800 propeller hubs a year, four for each washing drone. The hub hangs under a motor and holds two blades that fold for transport.

Datum: the motor's lower face on the shaft axis, Z down, blades along X, mm.

- The shaft stands 5 mm out of the face, 7.96 in diameter. Two M3 threads in the face lie at y = ±8.
- The blades turn about x = ±21.5. Each has a 7.1 bore, an eye of 10 radius, a neck 20 wide and a root 4.4 thick.
- Each root lies between two 0.5 washers. A spring washer, 0.7 high when fitted, gives it drag.
- A flat plate closes the stack from below, held by the motor's two screws and one M3 screw at each blade.
- The blades must swing 100° each way and stop there without touching the motor.

At 4,600 rpm each blade pulls outward with 800 N. Drive torque peaks at 1.35 N·m. The hub runs wet.

The blades' 800 N pull is the main load. It acts 2.7 mm below the hub's plate and bends each 6.9 mm post with 2.2 N·m. With an M3 thread through the post that is about 70 MPa, even without help from the closing plate. 7075-T6 carries this with a wide margin for fatigue and knocks. Posts, block and holes are milled in one set-up, which keeps both pivots true to the shaft bore. Hard anodising resists wear.

The plate is 3 mm thick, 61 × 24 mm, with round ends. Posts and centre block both reach 9.1 mm: 3 for the plate, 4.4 for the root, 1.0 for the washers and 0.7 for the spring. The closing plate therefore seats on metal, and the spring alone sets the drag.

The block is 18.5 × 24 mm. At 100° the blade's neck meets its corner, so the block is also the stop. A reamed 8 mm bore centres the hub on the shaft.

CAD program (CadQuery, mm):

```python
"""Hub. The origin is the brief's datum, but Z points up here, so the hub hangs from Z = 0 to -9.1."""

from math import cos, radians, sin
import cadquery as cq

HUB_PCD = 16
SHAFT_D = 8
PIVOT_R = 21.5
POST_D = 7
ROOT_R = 10
ROOT_T = 4.4
SHIM = 0.5
SWING = 100
HUB_T = 3
HUB_W = 24
BLADE_SPRING = 0.7  # as fitted; its 50 N give 50 N mm of drag, which keeps a folded blade folded
HUB_H = HUB_T + ROOT_T + 2 * SHIM + BLADE_SPRING

HUB_SCREWS = [(0, HUB_PCD / 2), (0, -HUB_PCD / 2)]
BLADE_POSTS = [(PIVOT_R, 0), (-PIVOT_R, 0)]

stop = PIVOT_R - (ROOT_R - HUB_W / 2 * cos(radians(SWING))) / sin(radians(SWING))  # the blades' necks meet the block's corners
hub = (
    cq.Workplane("XY")
    .slot2D(2 * PIVOT_R + 18, HUB_W)
    .extrude(-HUB_T)
    .pushPoints([(0, 0)])
    .rect(2 * stop, HUB_W)
    .extrude(-HUB_H)
    .pushPoints(BLADE_POSTS)
    .circle(POST_D / 2 - 0.05)
    .extrude(-HUB_H)
    .pushPoints([(0, 0)])
    .hole(SHAFT_D)
    .pushPoints(HUB_SCREWS)
    .hole(3.2)
    .pushPoints(BLADE_POSTS)
    .hole(3)  # M3 thread, at its major diameter
)

result = hub
```
